This body carries an air-driven indexing head. Places are (across, up, back) in mm from the spindle axis at the rear cover's outer face.

- Table: 110 down; M10 bolts at across ±105, back -42 and -112; central 20 mm tenons.
- Cover: 180x187.5, 16 thick.
- Bearing 80x20 from back -98; its 110 cap, in front, takes four M6 on 96.
- Pinion: 84 across, from back -69.
- M8 roller studs: (-22,-71.5,-66), (0,-71.5,-66).
- Stop pin 10: (54,-16,-41), 2,240 N.
- Pawl guide: four M5, 14x28 apart, and two 4 mm dowels, one 14 above and one 14 below (-60.5,5,-39); the screws lie 7 to either side of them.
- Cylinder adapter, 62 square: (-87,-50,-60), spigot 35, four M6 on 46, 1,370 N.
- M20x1.5 absorber (-88,44,-31); G1/8 breather (87,50,-32); M6 grease nipples (64,1,-100), (-64,-36,-100).

1,000 N presses down on the nose at back -165. Grease inside, coolant outside. 300 a year.

One stiff box has to hold a bearing, a gear train and a side-mounted cylinder in line. At 300 a year I sand cast it in iron: one pattern and one core form the room, pads and boss together.

Walls are 13 mm, and 9 at the upper front. Draft is 1 degree on the outer walls, 9 on the boss and 1.5 inside, and the rear face, boss and pads carry 2.5 mm of stock. The rear is open, so the core has a wide seat and the pads inside can be milled from there. Raised pads bring the stop pin, pawl guide and roller studs up to their levels; only the pads are machined, not the floor.

The foot is 238 mm wide and 17 thick, and runs forward to -122 so that it takes the front bolts. The bolt slots, 11 wide, are open at the foot's edge, the rear pair sideways and the front pair forwards. The washer seats run out in rounded hollows. The bearing bore ends at a 73 mm shoulder, which holds the cup against rearward thrust. Eleven M6 screws and two dowels hold the cover.

The part in build123d (millimetres):

```python
"""Housing."""

from math import cos, hypot, radians, sin, tan
from build123d import *

TIGHT = 0.03
BREAK = 0.5
DEBURR = 0.3
GLAND = 1.3
GLAND_W = 2
WIDTH, HEIGHT, CENTRE, CORNER = 180, 188, 110, 4
COVER_T, BOX_AT, STEP_AT, BOSS_AT = 16, -59, -100, -98
STEP_TOP, BOSS_D, BOSS_DRAFT, BOSS_BLEND, CAP_SEAT_D = 15, 110, 9, 4, 116
FOOT_W, FOOT_T = 238, 17
TOE_AT, TENON_W, TENON_DEPTH = -122, 20, 5.5  # the foot runs on in front; its groove takes loose tenons DIN 6323
SLOT_W, SLOT_SPAN, SLOTS_AT, SEAT_W, SEAT_H = 11, 210, (-42, -112), 20, 14.5
SEAT_SIDE_R, SEAT_END_R = 8, 4  # the washers' seats run out into the foot without a sharp rim
SEAT_REACH = SEAT_W / 2 + SEAT_END_R
SLOTS = [((side * SLOT_SPAN / 2, z), way) for side in (-1, 1) for z, way in zip(SLOTS_AT, ((side, 0), (0, -1)))]
DRAFT, INNER_DRAFT, ROUND, STOCK = 1, 1.5, 3, 2.5
PARTING = STOCK - COVER_T
WALL, FLOOR_AT, WELL_AT, WELL_TOP = 13, -50, -87, -20
GEAR_ROOM_D, GEAR_ROOM_AT, SHOULDER_D = 90, -72, 73
PAD_AT, STOP_PAD_AT, PAD_IN, PAD_OUT = -39, -41, 45, 75
PADS = [(-1, 5, 42, PAD_AT), (1, -16, 22, STOP_PAD_AT)]  # side, height, width and station of the pads for guide and stop pin
EDGE = 7
TOP, SIDE = HEIGHT - CENTRE, WIDTH / 2 - EDGE
COVER_SCREWS = [(u, TOP - EDGE) for u in (-50, 0, 50)] + [(u, EDGE - CENTRE) for u in (-30, 30)]
COVER_SCREWS += [(u, v) for u in (-SIDE, SIDE) for v in (28, -6, -78)]
COVER_DOWELS = [(u, TOP - EDGE) for u in (-70, 70)]
DOWEL_D = 6
TAP_DEPTH, SHORT_TAP, DOWEL_DEPTH = 17, 11, 10
BREATHER, FAR_SEAT_Y, FAR_SEAT_D = (50, -32), 87, 18  # height and station in the far wall, and its spot face
NIPPLES, GREASE_WAY, NIPPLE_TAP = [(64, 1), (-64, -36)], 5, 8  # in the front, for the pawls and for the rack
FRONT_BEARING, FRONT_AT = (50, 80, 20, 15.5), -98  # ISO 355 32010: bore, outside, width, cup
CAP_T = 12
CAP_CIRCLE = 96
CAP_AT = BOSS_AT - CAP_T
RELIEF_W, RELIEF = 3, 2.4
INDEX = dict(side=62, length=106, bore=50, stroke=70, rod=20, flats=17, thread=10, tap=15, out=6, boss=30, bolts=48, rib=30, blend=2, ports=(15, 97))
PORT_D = 9.73
ADAPTER_W = 62
ADAPTER_R = 7
ADAPTER_CIRCLE = 46
SEAT_Y = -87
PILOT_D, PILOT_L = 35, 2.5  # the adapter's spigot puts the rod in line with the rollers
RACK_AT, RACK_DROP = -60, 50
RACK_H = 24
ROLLER_D = 19
ROLLER_STUD = (8, 20)
ROLLER_AT = -66
ROLLER_SEAT = 24
ROLLERS = [(u, -RACK_DROP - RACK_H / 2 - ROLLER_D / 2) for u in (-22, 0)]
STOP = (54, -16)
STOP_D = 10
STOP_L = 40
STOP_DEPTH = STOP_L + STOP_PAD_AT + COVER_T + 0.3  # the cover keeps the pin in
LOCK_W = 10
GUIDE_IN = 37.5
GUIDE_SCREWS, GUIDE_DOWELS = ([(u, v) for u in row for v in (-14, 14)] for row in ((16, 30), (23,)))
GUIDE_DOWEL = (4, 16)
GUIDE_TAPS, PAD_DOWELS = ([(-GUIDE_IN - u, LOCK_W / 2 - v) for u, v in places] for places in (GUIDE_SCREWS, GUIDE_DOWELS))
ABSORBER_D = 20
ABSORBER_AT = -31
ABSORBER_UP = 44
NUT_SEAT_D = 32
NUT_SEAT_Y = -88


def polar(r, angle):
    return r * cos(radians(angle)), r * sin(radians(angle))


def widened(d, length, angle):
    """A cone's diameter, so much further along."""
    return d + 2 * length * tan(radians(angle))


def chamfered(rows):
    """A turned outline as (radius, z) points, with its chamfers."""
    points = []
    for k, (d, z, *size) in enumerate(rows):
        for d2, z2, *_ in (rows[k - 1], rows[(k + 1) % len(rows)]) if size else ():
            share = size[0] / hypot((d2 - d) / 2, z2 - z)
            points.append(((d + (d2 - d) * share) / 2, z + (z2 - z) * share))
        if not size:
            points.append((d / 2, z))
    return points


CAP_SCREWS = [polar(CAP_CIRCLE / 2, a) for a in range(45, 360, 90)]
ADAPTER_SCREWS = [polar(ADAPTER_CIRCLE / 2, a) for a in range(0, 360, 90)]


def turned(rows, reliefs=(), glands=()):
    with BuildPart() as piece:
        with BuildSketch(Plane.XZ):
            Polygon(*chamfered(rows), align=None)
            for grooves, across, width in (reliefs, RELIEF, RELIEF_W), (glands, 2 * GLAND, GLAND_W):
                for d, z in grooves:
                    with Locations((d / 2, z + width / 2)):
                        Rectangle(across, width, mode=Mode.SUBTRACT)
        revolve(axis=Axis.Z)
    return piece.part


def shaft(rows, reliefs=(), glands=()):
    return turned([(0, rows[0][1]), *rows, (0, rows[-1][1])], reliefs, glands)


def holes(plane, places, d, depth):
    """Holes into the part being built, down from the plane."""
    with Locations(*[plane.location * Pos(*place) for place in places]):
        add(shaft([(d, -depth), (d, 0)]), mode=Mode.SUBTRACT)


def led_in(plane, d, depth, lead):
    """A bore with a lead-in, into the part being built."""
    with Locations(plane):
        add(shaft([(d, -depth), (d, -lead), (d + 2 * lead, 0)]), mode=Mode.SUBTRACT)


def drafted(corners, radius, start, end, draft):
    """A cast block or pocket that narrows from start to end, where its edges are rounded."""
    with BuildPart() as block:
        with BuildSketch(Plane.XY.offset(start)) as outline:
            Polygon(*corners, align=None)
            fillet(outline.vertices(), radius)
        face = outline.face().moved(Pos(0, 0, start))
        extrude(face if face.normal_at().Z * (end - start) > 0 else -face, abs(end - start), taper=draft)
        fillet(block.faces().sort_by(Axis.Z)[-1 if end > start else 0].edges(), ROUND)
    return block.part


def corners(u0, u1, v0, v1):
    return [(u0, v0), (u1, v0), (u1, v1), (u0, v1)]


def housing_body():
    """The outside as cast."""
    half, sole, foot = WIDTH / 2, -CENTRE - 2 * STOCK, FOOT_T - CENTRE
    with BuildPart() as body:
        add(drafted(corners(-half, half, -CENTRE, STEP_TOP), CORNER + 1, PARTING, STEP_AT, DRAFT))
        add(shaft([(widened(BOSS_D, z - BOSS_AT, BOSS_DRAFT), z) for z in (CAP_AT, FLOOR_AT)]))
        boss = body.faces().filter_by(GeomType.CONE).sort_by(SortBy.AREA)[-1]
        fillet(boss.edges().filter_by_position(Axis.Z, CAP_AT + 1, FLOOR_AT - 1).filter_by(GeomType.LINE, reverse=True), BOSS_BLEND)
        split(bisect_by=Plane.XY.offset(BOSS_AT - STOCK))
        add(drafted(corners(-FOOT_W / 2, FOOT_W / 2, sole, foot), CORNER + 1, PARTING, TOE_AT, DRAFT))
        root = body.edges().filter_by_position(Axis.Y, foot - 2, foot).filter_by_position(Axis.X, -half, half)
        fillet(root.filter_by_position(Axis.Z, STEP_AT - 1, PARTING - 1), ROUND)
        add(drafted(corners(-half, half, foot, TOP), CORNER, PARTING, BOX_AT, DRAFT))
        root = body.edges().filter_by_position(Axis.Z, BOX_AT - 0.01, BOX_AT + 0.01)
        fillet(root.filter_by_position(Axis.X, -SIDE, SIDE).filter_by_position(Axis.Y, 0, TOP - WALL), ROUND)
    return body.part


def housing_core():
    """The cored room, with its pads and the way to the boss."""
    inner, ((left, level), (right, _)) = WIDTH / 2 - WALL, ROLLERS
    with BuildPart() as core:
        for top, floor in (TOP - WALL, FLOOR_AT), (WELL_TOP, WELL_AT):
            add(drafted(corners(-inner, inner, WALL - CENTRE, top), 8, PARTING, floor, INNER_DRAFT))
        add(shaft([(BOSS_D, WELL_AT - 1), (BOSS_D - 2, GEAR_ROOM_AT)]), mode=Mode.SUBTRACT)
        fillet(core.faces().sort_by(Axis.Z)[0].edges().filter_by(GeomType.CIRCLE).sort_by(SortBy.RADIUS)[-1], ROUND - 1)
        add(drafted(corners(left - 11, right + 11, 8 - CENTRE, level + 8.5), 6, WELL_AT - 1, ROLLER_AT + STOCK, INNER_DRAFT), mode=Mode.SUBTRACT)
        for side, v, width, top in PADS:
            pad = corners(*sorted([side * (PAD_IN - 2), side * (inner + 9)]), v - width / 2, v + width / 2)
            add(drafted(pad, 5, WELL_AT - 1, top + STOCK, INNER_DRAFT), mode=Mode.SUBTRACT)
        add(shaft([(widened(GEAR_ROOM_D, z - PAD_AT, INNER_DRAFT), z) for z in (GEAR_ROOM_AT, PARTING)]))
        add(shaft([(widened(SHOULDER_D - 2 * STOCK, z - GEAR_ROOM_AT, INNER_DRAFT), z) for z in (BOSS_AT - 25, FLOOR_AT)]))
    return core.part


def bolt_seat():
    """The hollow for a washer that lies on y = 0, open toward +z."""
    with BuildPart() as seat:
        with BuildSketch(Plane((0, SEAT_SIDE_R, -SEAT_REACH))):
            SlotCenterToCenter(SEAT_W, 2 * SEAT_SIDE_R)
        extrude(amount=2 * SEAT_W)
        fillet(seat.faces().sort_by(Axis.Z)[0].edges(), SEAT_END_R)
    return seat.part


rear, pads, front = Plane.XY.offset(-COVER_T), Plane.XY.offset(PAD_AT), Plane((0, 0, BOSS_AT), (1, 0, 0), (0, 0, -1))
rack_side = Plane((SEAT_Y, -RACK_DROP, RACK_AT), (0, 0, 1), (-1, 0, 0))
absorber_side = Plane((NUT_SEAT_Y, ABSORBER_UP, ABSORBER_AT), (0, 0, 1), (-1, 0, 0))
far_side = Plane.YZ.offset(FAR_SEAT_Y)
with BuildPart() as housing:
    add(housing_body())
    add(housing_core(), mode=Mode.SUBTRACT)
    for face in rear, Plane.XZ.offset(CENTRE):
        split(bisect_by=face, keep=Keep.BOTTOM)
    add([Plane((u, SEAT_H - CENTRE, z), (dz, 0, -du), (du, 0, dz)) * bolt_seat() for (u, z), (du, dz) in SLOTS], mode=Mode.SUBTRACT)
    with BuildSketch(Plane.XZ.offset(CENTRE)):
        for bolt, way in SLOTS:
            SlotCenterPoint(Vector(bolt) + Vector(way) * SEAT_W, bolt, SLOT_W)
    extrude(amount=-FOOT_T, mode=Mode.SUBTRACT)
    sole, back = housing.faces().sort_by(Axis.Y)[0], housing.faces().sort_by(Axis.Z)[-1]
    chamfer(housing.edges(Select.NEW) + sole.edges() + back.outer_wire().edges(), BREAK)
    holes(front.offset(2 * STOCK), [(0, 0)], CAP_SEAT_D, 2 * STOCK)
    for side, _, _, top in PADS:
        with BuildSketch(Plane((side * PAD_OUT / 2, 0, top))):
            Rectangle(PAD_OUT, GEAR_ROOM_D)
    with BuildSketch(Plane.XY.offset(ROLLER_AT)):
        with Locations(ROLLERS[1]):
            Rectangle(GEAR_ROOM_D, ROLLER_SEAT)
    extrude(amount=2 * STOCK, mode=Mode.SUBTRACT)
    with BuildSketch(rack_side):
        RectangleRounded(ADAPTER_W + 1, ADAPTER_W + 1, ADAPTER_R)
    with BuildSketch(absorber_side):
        Circle(NUT_SEAT_D / 2)
    with BuildSketch(far_side):
        with Locations(BREATHER):
            Circle(FAR_SEAT_D / 2)
    extrude(amount=2 * STOCK, mode=Mode.SUBTRACT)
    with BuildSketch():
        with Locations((0, -CENTRE)):
            Rectangle(TENON_W, 2 * TENON_DEPTH)
    extrude(amount=TOE_AT, mode=Mode.SUBTRACT)
    chamfer(housing.edges(Select.NEW).filter_by(Axis.Z), DEBURR)
    led_in(front, FRONT_BEARING[1] - TIGHT, FRONT_AT + FRONT_BEARING[2] - BOSS_AT, 2 * BREAK)
    holes(front, [(0, 0)], SHOULDER_D, FLOOR_AT - BOSS_AT)
    holes(front, CAP_SCREWS, 6, TAP_DEPTH)
    holes(rear, COVER_SCREWS, 6, TAP_DEPTH)
    holes(rear, COVER_DOWELS, DOWEL_D, DOWEL_DEPTH)
    holes(Plane.XY.offset(STOP_PAD_AT), [STOP], STOP_D, STOP_DEPTH)
    holes(pads, GUIDE_TAPS, 5, SHORT_TAP)
    holes(pads, PAD_DOWELS, GUIDE_DOWEL[0], DOWEL_DEPTH)
    holes(Plane.XY.offset(ROLLER_AT), ROLLERS, ROLLER_STUD[0], ROLLER_STUD[1] + 2)
    holes(rack_side, [(0, 0)], INDEX["boss"], WALL + 3)
    holes(rack_side, [(0, 0)], PILOT_D, PILOT_L + BREAK)
    holes(rack_side, ADAPTER_SCREWS, 6, WALL + 3)
    holes(Plane.XY.offset(FLOOR_AT), NIPPLES, GREASE_WAY, FLOOR_AT - STEP_AT)
    holes(Plane.XY.offset(STEP_AT + NIPPLE_TAP), NIPPLES, 6, NIPPLE_TAP)
    holes(far_side, [BREATHER], PORT_D, WALL + 3)
    holes(absorber_side, [(0, 0)], ABSORBER_D, WALL + 3)

result = housing.part
```
